On a 25 mm shaft in a lifting arm, two ball bearings must be kept apart on each side of the middle link.

- Measured from the link's centre, one inner ring ends at 30 mm and the next begins at 50 mm.
- Both inner rings have a 25 mm bore and are about 32 mm across. The outer rings and seals turn, and must not be touched.
- The whole row on the shaft is clamped by an M8 screw at each end, with up to 15 kN.
- The piece must slide over the ground shaft by hand during assembly.
- 120 a year.

This piece carries clamping force from one inner ring to the next, so its length of 20 mm is the size that matters. I turn it from S235 tube and face both ends.

The outside is 30 mm, inside the rings' 32 mm, so it cannot rub on a seal. The bore is 25.2 mm. That play lets it slide over the shaft, and it need not centre anything, because the bearings sit on the shaft themselves.

Chamfers of 0.3 mm remove the burrs that would tilt a ring. The bearing rings' own corners are rounded by up to 1 mm, so a ring touches the end face only from 27 mm to 29.4 mm across. Those 106 mm² carry 15 kN at 141 MPa. Mild steel takes that without hardening.

CAD program (CadQuery, mm):

```python
"""Spacer 20."""

import cadquery as cq

PIN = 25
SPACER_D = 30
SPACER_PLAY = 0.2
SPACER_EDGE = 0.3
HUB_L = 60
SHORT_GAP = 100


def ring(outer, inner, length, lead_in=0):
    part = cq.Workplane("XY").circle(outer / 2).circle(inner / 2).extrude(length)
    if lead_in:
        part = part.edges("%CIRCLE").chamfer(lead_in)
    return part


length = (SHORT_GAP - HUB_L) / 2

result = ring(SPACER_D, PIN + SPACER_PLAY, length, SPACER_EDGE)
```
